Four folding rotor arms hang from this middle section of an egg-shaped toy drone. Axis z, table z = 0, face towards −y; mm.

- Outside: ellipsoid, radius 26.5, half length 31.5, centre z = 33; skin from there to 55.8.
- Arms at 45° to x, 9 wide, turn 90° on pins 1.5 × 14 at radius 15.2, z = 55, fitted from above. Open, each tail pushes outward at radius 13, about 4.5 below the pin, with up to 54 N. A spring on each pin opens the arm; its fixed leg rests on the outer side of the same stop, down to z = 49.9.
- Folded blades reach z = 45.5.
- Lower shell: skin 0.9; nose disc, 6 across, at the seam; windows 4 wide, top edge z = 29, at x = ±10.4, front and rear; 1.4 screws at x = ±24.
- Crown: clips 5 wide on x and y, catching at radius 16.6, z = 49.6; it keeps the hinge pins down.
- Power board: underside z = 50.2, screws at x = ±12.4; under it, on the axis, a switch with its body down to z = 47.4 and its plunger, 1.6 across, down to z = 45.2.
- Control board: upright, y = −15.25 to −14.45; a tab 2.6 wide reaches z = 47.5.
- Cell: 15 wide, y = 15 to 22.5, upright edges rounded 2, top z = 44.5; on it a guard, 12.5 wide, y = 16 to 21.5, top z = 47.
- Push rod, 2 across, on the axis up to z = 45.1, rising 1.
- An 8.8 × 2.7 plug passes near y = −11; two 0.6 leads enter from each arm.
- 50,000 a year.

The tail's push decides the structure. A 1.3 mm wall stands behind each hinge, joined to the slot's side walls, and takes the 54 N. The pin reacts sideways in two cradles, each bearing on about 2.1 mm of it: 27 / (2.1 × 1.5) = 8.6 MPa. The cradles open upward, so an arm drops in with its pin and the mould needs no slide there.

A 0.9 mm deck at z = 46.1 ties the four petals together just above the folded blades. It carries the board's standoffs, a guide for the push rod and an 11 × 3.8 mm hatch for the plug. The feet of the front hinge walls fill the hatch's front corners, so the plug passes only near y = −10.9. A slit through each hinge wall lets the leads in.

It is moulded in ABS along z, since the piece narrows from the seam upward. Slides form the barbs and the notch for the nose mark. Barbed tabs hold the front and rear petals; plain tongues locate the side ones, where the screws are.

CAD program (build123d, mm):

```python
"""Upper shell."""

import functools
import math
from build123d import *

EGG_R, EGG_HALF = 26.5, 31.5  # radius and half length
SEAM_Z = 33  # widest line, where the shells meet
CROWN_Z = 55.8  # seam under the crown
SKIN, WALL, RIB = 0.9, 1.0, 0.9  # of the shells, of the small mouldings, and of ribs
DRAFT = 0.6  # degrees
LEAN = math.tan(math.radians(DRAFT))
ARM_ANGLES = (45, 135, 225, 315)
LENS_D = 6
LENS_GAP = 0.08
SLOT_W = 9.4  # at the seam; the draft widens it towards both ends
SLOT_REACH = 28  # from the seam to either end
CHEEK_X = 18.4  # inner edge of the slot's side walls
GUSSET = 3
TAB_X, TAB_W = 10.4, 4  # snap windows, front and rear
TAB_Z0, TAB_Z1 = 27.6, 29
TAB_R0, TAB_R1, BARB_R = 24.1, 25, 25.8  # tab's faces at its tip, and its barb
TONGUE_L = 1.5  # plain tongues on the side petals
WELL_X = 24
PILOT_D = 1.1
BOSS_D = 3.2
PILOT_TOP = 40.5  # the bosses are cored up to the wall
LEDGE_R = 16.6
LEDGE_Z = 49.6
CLIP_W = 5
CLIP_BARB = 0.6
CLIP_ANGLE = 15
CLIP_RISE = CLIP_BARB * math.tan(math.radians(CLIP_ANGLE))
ROD_D = 2
HINGE_X = 15.2
HINGE_Z = 55
PIN_D, PIN_L = 1.5, 14
TAIL_W0 = 6.6
BACK_X, BACK_T, BACK_TOP, BACK_RAMP, BACK_GUSSET = 13, 1.3, 51.8, 1, 1.6  # wall behind each hinge
SLIT_W, SLIT_Z = 1.3, 51  # the motor's leads cross that wall here, beside the cheek
SLIT_SIDES = (-1, 1, -1, 1)  # towards the side petals
CRADLE_W = 16.6
CRADLE_Z = 52.2
CRADLE_LEAD = 0.3
DECK_Z, DECK_CORNER = 46.1, 16.3
HATCH_W, HATCH_D, HATCH_Y = 11, 3.8, -11.2  # the link's plug passes the deck here
GUIDE_D, GUIDE_Z, PLUNGER_ROOM = 4.8, 42, 3
STANDOFF_X = 12.4
RESTS = ((-8.2, 1.2), (13.1, 5))  # y and width of two ribs under the power board
BOARD_T = 0.8
POWER_Z = 50.2
CONTROL_Y = -15.25
CONTROL_TAB = 2.6
CELL_W = 15
CELL_T = 7.5
CELL_L = 23
GUARD_L = 2.5
CELL_Y = 15
CELL_Z = 21.5
TAPE_T = 1
BAY_Y = CELL_Y - TAPE_T  # inner face of the bay's front wall
FAR = 40  # beyond the egg


@functools.cache
def egg(inset=0.0):
    with BuildPart() as body:
        with BuildSketch(Plane.XZ.rotated((0, 0, ARM_ANGLES[0]))):
            with BuildLine():  # half an ellipse
                reach, low, high = 2 * (EGG_R - inset), SEAM_Z - EGG_HALF + inset, SEAM_Z + EGG_HALF - inset
                Bezier((0, low), (reach, low), (reach, high), (0, high), weights=(3, 1, 1, 3))
                Line((0, low), (0, high))
            make_face()
        revolve(axis=Axis.Z)
    return body.part


def slab(z0, z1):
    return Solid.make_box(2 * FAR, 2 * FAR, z1 - z0, Plane((-FAR, -FAR, z0)))


def drafted(outline, top, foot):
    """A wall or plug that has this outline at the height top and widens by the draft towards the height foot."""
    with BuildPart() as body:
        with BuildSketch(Plane.XY.offset(foot)) as root:
            Polygon(*outline, align=None)
            offset(amount=abs(top - foot) * LEAN, kind=Kind.INTERSECTION)
        extrude(root.sketch, amount=abs(top - foot), dir=(0, 0, 1 if top > foot else -1), taper=DRAFT)
    return body.part


def box_outline(x0, x1, y0, y1):
    return [(x0, y0), (x1, y0), (x1, y1), (x0, y1)]


def deck_outline(half, corner):
    """A square whose sides face the arms, with its corners cut off."""
    side = half * math.sqrt(2) - corner
    return [(corner, -side), (corner, side), (side, corner), (-side, corner), (-corner, side), (-corner, -side), (-side, -corner), (side, -corner)]


def across(outline, width):
    """An (x, z) outline drawn out to both sides of the arm's middle plane."""
    with BuildPart() as body:
        with BuildSketch(Plane.XZ):
            Polygon(*outline, align=None)
        extrude(amount=width / 2, both=True)
    return body.part


def at_arms(shape):
    return [shape.rotate(Axis.Z, angle) for angle in ARM_ANGLES]


def at_petals(shape):
    return [shape.rotate(Axis.Z, angle - ARM_ANGLES[0]) for angle in ARM_ANGLES]


def pin(d, x, top, foot):
    """A round boss or core pin at x that is d across at the height top and widens by the draft towards foot."""
    way = (0, 0, 1 if top > foot else -1)
    return Solid.make_cone(d / 2 + abs(top - foot) * LEAN, d / 2, abs(top - foot), Plane((x, 0, foot), z_dir=way))


def lens_disc(grow=0.0):
    """A round plug through the face at the seam."""
    return Solid.make_cylinder(LENS_D / 2 + grow, 3, Plane((0, 2 - EGG_R, SEAM_Z), z_dir=(0, -1, 0)))


def bay_outline(front, side):
    """The room behind y = front that keeps the distance side from the middle planes of both rear arms."""
    slant = side * math.sqrt(2)
    return [(slant - front, front), (front - slant, front), (FAR - slant, FAR), (slant - FAR, FAR)]


def cell_bay(end, side):
    """Front and side walls of the cell's bay, from the seam to the height end. They continue the cheeks of the rear slots."""
    lean = abs(end - SEAM_Z) * LEAN
    return drafted(bay_outline(BAY_Y - RIB, side), SEAM_Z, end) - drafted(bay_outline(BAY_Y + lean, SLOT_W / 2 + RIB + lean), end, SEAM_Z)


def cheek_block(x, way):
    """Both side walls of a slot and the slot between them, from the seam upward (1) or downward (-1)."""
    return drafted(box_outline(x, FAR, -SLOT_W / 2 - RIB, SLOT_W / 2 + RIB), SEAM_Z, SEAM_Z + way * SLOT_REACH)


def shell_tabs(profile, along):
    """Four tabs of this (radius, z) profile, two on each of the petals that lie along the x (0) or y (90) axis."""
    half = TAB_W / 2 - 0.2
    with BuildPart() as tabs:
        with BuildSketch(Plane.XZ.rotated((0, 0, ARM_ANGLES[0]))):
            Polygon(*profile, align=None)
        revolve(axis=Axis.Z)
        strips = [drafted(box_outline(-FAR, FAR, y - half, y + half), TAB_Z0 - 1, CROWN_Z).rotate(Axis.Z, along) for y in (TAB_X, -TAB_X)]
        add(strips[0] + strips[1], mode=Mode.INTERSECT)
    return tabs.part


def slot_half(z):
    return SLOT_W / 2 + abs(z - SEAM_Z) * LEAN


def stop_x(z):
    """The inner face of the wall behind the hinge at height z."""
    return BACK_X + (z - BACK_TOP + BACK_RAMP) * LEAN


def deck_well():
    """The room over the deck, out to the walls behind the hinges."""
    return drafted(deck_outline(stop_x(DECK_Z + RIB), DECK_CORNER), DECK_Z + RIB, CROWN_Z + 1)


def upper_slot():
    """The slot as far in as the wall behind the hinge and its gussets, and the gap over that wall."""
    x = BACK_X + BACK_T + (BACK_TOP - BACK_RAMP - SEAM_Z) * LEAN
    half = slot_half(BACK_TOP)
    top = SEAM_Z + SLOT_REACH
    side = [(FAR, SLOT_W / 2), (x + BACK_GUSSET, SLOT_W / 2), (x, SLOT_W / 2 - BACK_GUSSET)]
    return drafted(side + [(u, -v) for u, v in reversed(side)], SEAM_Z, top) + drafted(box_outline(BACK_X - 2, FAR - 1, -half, half), BACK_TOP, top)


def back_ramps():
    """The wall's top is a wedge. It parts the tail from the spring's leg as the arm is lowered, and so takes over the spring's load."""
    low, outer = BACK_TOP - BACK_RAMP, BACK_X + BACK_T
    inner = [(BACK_X - 0.1, BACK_TOP - 0.6), (BACK_X + 0.35, BACK_TOP), (BACK_X + 0.35, BACK_TOP + 1), (BACK_X - 0.1, BACK_TOP + 1)]  # clear of the tail's heel
    wedge = [(BACK_X + 0.55, BACK_TOP), (outer + 0.08, low - 0.1), (outer + 0.08, BACK_TOP + 1), (BACK_X + 0.55, BACK_TOP + 1)]
    between_cheeks = drafted(box_outline(0, FAR, -slot_half(low), slot_half(low)), low, CROWN_Z)
    return (across(inner, 2 * SLOT_W) & between_cheeks) + across(wedge, TAIL_W0)


def lead_slit(side):
    half = slot_half(SLIT_Z)
    return drafted(box_outline(BACK_X - 1, CHEEK_X, *sorted((side * (half - SLIT_W), side * half))), SLIT_Z, BACK_TOP + 1)


def blade_way():
    """What the cheeks leave open under the deck."""
    return across([(0, SEAM_Z), (CHEEK_X, SEAM_Z), (CHEEK_X - 0.3, DECK_Z - GUSSET), (BACK_X + BACK_T + 0.3, DECK_Z), (0, DECK_Z)], 2 * SLOT_W)


deck_top = DECK_Z + RIB
lip_r = EGG_R - SKIN - 0.15
root = [(lip_r, SEAM_Z), (lip_r + 0.4, SEAM_Z), (lip_r + 0.4, DECK_Z), (TAB_R0 - 0.25, DECK_Z)]
snap = [(TAB_R0, TAB_Z0 - 0.4), (TAB_R1, TAB_Z0 - 0.4), (TAB_R1, TAB_Z0 + 0.1), (BARB_R, TAB_Z1 - 0.4), (BARB_R, TAB_Z1 - 0.05), (TAB_R1 + 0.15, TAB_Z1 - 0.05), *root]
tongue = [(TAB_R0 + 0.3, SEAM_Z - TONGUE_L), (lip_r - 0.2, SEAM_Z - TONGUE_L), *root[:3], (TAB_R0 + 0.1, DECK_Z)]
with BuildPart() as shell:
    add(at_arms(cheek_block(BACK_X - 1, 1) - blade_way()))
    add(at_arms(drafted(box_outline(BACK_X - 1, FAR, -CRADLE_W / 2, CRADLE_W / 2), CRADLE_Z, CROWN_Z)))
    add(cell_bay(CRADLE_Z, SLOT_W / 2 - 0.2))
    add(deck_well(), mode=Mode.SUBTRACT)
    for side in (1, -1):
        add(pin(BOSS_D, side * WELL_X, SEAM_Z, CROWN_Z))
    for y in (-(CLIP_W - RIB) / 2, 0, (CLIP_W - RIB) / 2):  # ribs that the crown's clips hook under
        ledge = drafted(box_outline(LEDGE_R, FAR, y - RIB / 2, y + RIB / 2), LEDGE_Z, CROWN_Z)
        add(at_petals(ledge & across([(LEDGE_R, LEDGE_Z + CLIP_RISE), (LEDGE_R + CLIP_BARB, LEDGE_Z), (FAR, LEDGE_Z), (FAR, CROWN_Z), (LEDGE_R + 0.1, CROWN_Z)], 2 * CLIP_W)))
    for side in (1, -1):  # stops over the cell
        rib = (side * (CELL_W / 3 - RIB / 2), side * (CELL_W / 3 + RIB / 2))
        add(drafted(box_outline(*sorted(rib), CELL_Y + CELL_T / 2, FAR), CELL_Z + CELL_L + GUARD_L + 0.4, CROWN_Z))
    add([shell_tabs(snap, 90), shell_tabs(tongue, 0)])
    add(egg(WALL / 2), mode=Mode.INTERSECT)
    add((egg() - egg(SKIN)) & slab(SEAM_Z, CROWN_Z))
    add(slab(0, CROWN_Z), mode=Mode.INTERSECT)
    add(at_arms(upper_slot()), mode=Mode.SUBTRACT)
    # deck, which ties the four petals together; it ends at the cell's bay
    with BuildSketch(Plane.XY.offset(DECK_Z)):
        Polygon(*deck_outline(stop_x(deck_top), DECK_CORNER), align=None)
        with Locations((0, BAY_Y + 0.2)):
            Rectangle(FAR, FAR, align=(Align.CENTER, Align.MIN), mode=Mode.SUBTRACT)
        with Locations((0, HATCH_Y)):
            RectangleRounded(HATCH_W, HATCH_D, 1, mode=Mode.SUBTRACT)
        with Locations((0, CONTROL_Y + BOARD_T / 2)):
            Rectangle(CONTROL_TAB + 0.8, BOARD_T + 0.6, mode=Mode.SUBTRACT)
    extrude(amount=RIB)
    add(at_arms(back_ramps()), mode=Mode.SUBTRACT)
    add([lead_slit(side).rotate(Axis.Z, angle) for side, angle in zip(SLIT_SIDES, ARM_ANGLES)], mode=Mode.SUBTRACT)
    add([drafted(box_outline(-width / 2, width / 2, y - RIB / 2, y + RIB / 2), POWER_Z, deck_top) for y, width in RESTS])
    add(pin(GUIDE_D, 0, GUIDE_Z, DECK_Z))  # guide of the push rod, with room for the switch's plunger
    with BuildSketch(Plane.XZ):
        hole = ROD_D / 2 + 0.15
        Polygon((0, GUIDE_Z), (hole + 0.4, GUIDE_Z), (hole + 0.03, GUIDE_Z + 0.4), (hole, GUIDE_Z + 1.8), (PLUNGER_ROOM / 2 - 0.05, GUIDE_Z + 3), (PLUNGER_ROOM / 2, deck_top), (0, deck_top), align=None)
    revolve(axis=Axis.Z, mode=Mode.SUBTRACT)
    for side in (1, -1):
        add(pin(BOSS_D, side * STANDOFF_X, POWER_Z, deck_top))
        add(pin(PILOT_D, side * STANDOFF_X, DECK_Z, POWER_Z), mode=Mode.SUBTRACT)
        add(pin(PILOT_D, side * WELL_X, PILOT_TOP, SEAM_Z), mode=Mode.SUBTRACT)
    with BuildPart(mode=Mode.PRIVATE) as cradle:
        with BuildSketch(Plane.XZ):
            with Locations((HINGE_X, HINGE_Z + 1)):
                SlotCenterToCenter(2, PIN_D + 0.1, rotation=90)
        extrude(amount=PIN_L / 2 + 0.3, both=True)
        with BuildSketch(Plane.XY.offset(CROWN_Z - CRADLE_LEAD - 0.1)):
            with Locations((HINGE_X, 0)):
                Rectangle(PIN_D - 0.1, PIN_L + 0.4)
        extrude(amount=2 * CRADLE_LEAD, taper=-45)
    add(at_arms(cradle.part), mode=Mode.SUBTRACT)
    add(lens_disc(LENS_GAP), mode=Mode.SUBTRACT)

result = shell.part
```
